- Closes one end of a potted motor winding inside its aluminium housing, and centres the tube on which the coils sit.
- Origin on the shaft's axis, at the housing's end face; y is up.
- Housing bore: 20.4 mm. Two wiring ducts open into it below, each from 3.5 to 10.7 mm off centre, y −11.5 to −6, with lips of 1 mm radius.
- The coil tube is 13.8 mm outside and ends 0.5 mm inside the face. The winding ends 3 mm inside it.
- A circuit board lies in one duct, its top at y −9.7, its end 1.6 mm inside the face. It needs support from above.
- Liquid epoxy must stay in while it cures.
- At the end of travel a 23/16 mm rubber buffer hits this face with up to 3 kN.
- Up to 115 °C; no metal near the magnets.
- One per motor, 300 motors a year.

No metal and 115 °C point to a stiff, glass-filled plastic: PBT-GF30, milled from sheet. The shape is open from one side, so a single set-up does it.

The cap is a 20.35 mm disc with an ear for each duct. The ears keep 0.3 mm of play, which the bonding epoxy closes. It fills the 3 mm between winding and end face, so it lies flush and the potted coils back it up. That matters for the buffer: 3 kN over its 214 mm² ring is about 14 MPa, more than half of it on this cap.

Below y −9.7 the inner half is cut away, leaving 1.5 mm. The board's end slips into that step with 0.1 mm to spare, and its top bonds under the ledge. The bore is 13.85 mm, with a chamfer on the inner side where the coil tube enters.

The model, in build123d:

```python
"""Far cap. Origin: the outer face."""

import math
from build123d import *

LEAD_IN = 0.3
EDGE_R = 0.4
HOUSING_W = 35
BOTTOM = -12.5
SPIGOT_D = 20.35
DUCT_IN = 3.5
DUCT_OUT = 10.7
DUCT_FLOOR = -11.5
DUCT_ROOF = -6
LINER_SEAT_D = 13.85
FAR_CAP_T = 3
CAP_STEP = 1.5
CAP_PLAY = 0.3
CAP_R = 0.8
LINK_UP = -9.7
DOWN = (Align.CENTER, Align.CENTER, Align.MAX)


def span(x0, x1, y0, y1, radius=0, mode=Mode.ADD):
    """A rectangle between two x and two y."""
    with Locations(((x0 + x1) / 2, (y0 + y1) / 2)):
        if radius:
            RectangleRounded(abs(x1 - x0), abs(y1 - y0), radius, mode=mode)
        else:
            Rectangle(abs(x1 - x0), abs(y1 - y0), mode=mode)


def lead_in(d):
    """The chamfer at the mouth of a bore."""
    Cone(d / 2, d / 2 + LEAD_IN, LEAD_IN, align=DOWN, mode=Mode.SUBTRACT)


def lips(sketch, d):
    """The corners where the ducts meet a circle round the shaft."""
    return [v for v in sketch.vertices() if abs(math.hypot(v.X, v.Y) - d / 2) < 1e-6 and v.Y < -1]


def cap_outline(sides, ledge):
    """A disc for the bore, with an ear for the duct on each of the sides; with a ledge, it ends on the link board's top."""
    with BuildSketch() as outline:
        Circle(SPIGOT_D / 2)
        for side in sides:
            span(side * (DUCT_IN + CAP_PLAY), side * (DUCT_OUT - CAP_PLAY), DUCT_FLOOR + CAP_PLAY, DUCT_ROOF - CAP_PLAY, radius=EDGE_R)
        fillet(lips(outline, SPIGOT_D), CAP_R)
        if ledge:
            span(-HOUSING_W, HOUSING_W, BOTTOM, LINK_UP, mode=Mode.SUBTRACT)
    return outline.sketch


with BuildPart() as cap:
    extrude(cap_outline((-1, 1), ledge=False), amount=FAR_CAP_T)
    with BuildSketch(Plane.XY.offset(CAP_STEP)):
        span(-HOUSING_W, HOUSING_W, BOTTOM, LINK_UP)
    extrude(amount=FAR_CAP_T, mode=Mode.SUBTRACT)
    Hole(LINER_SEAT_D / 2)
    with Locations((0, 0, FAR_CAP_T)):
        lead_in(LINER_SEAT_D)

result = cap.part
```
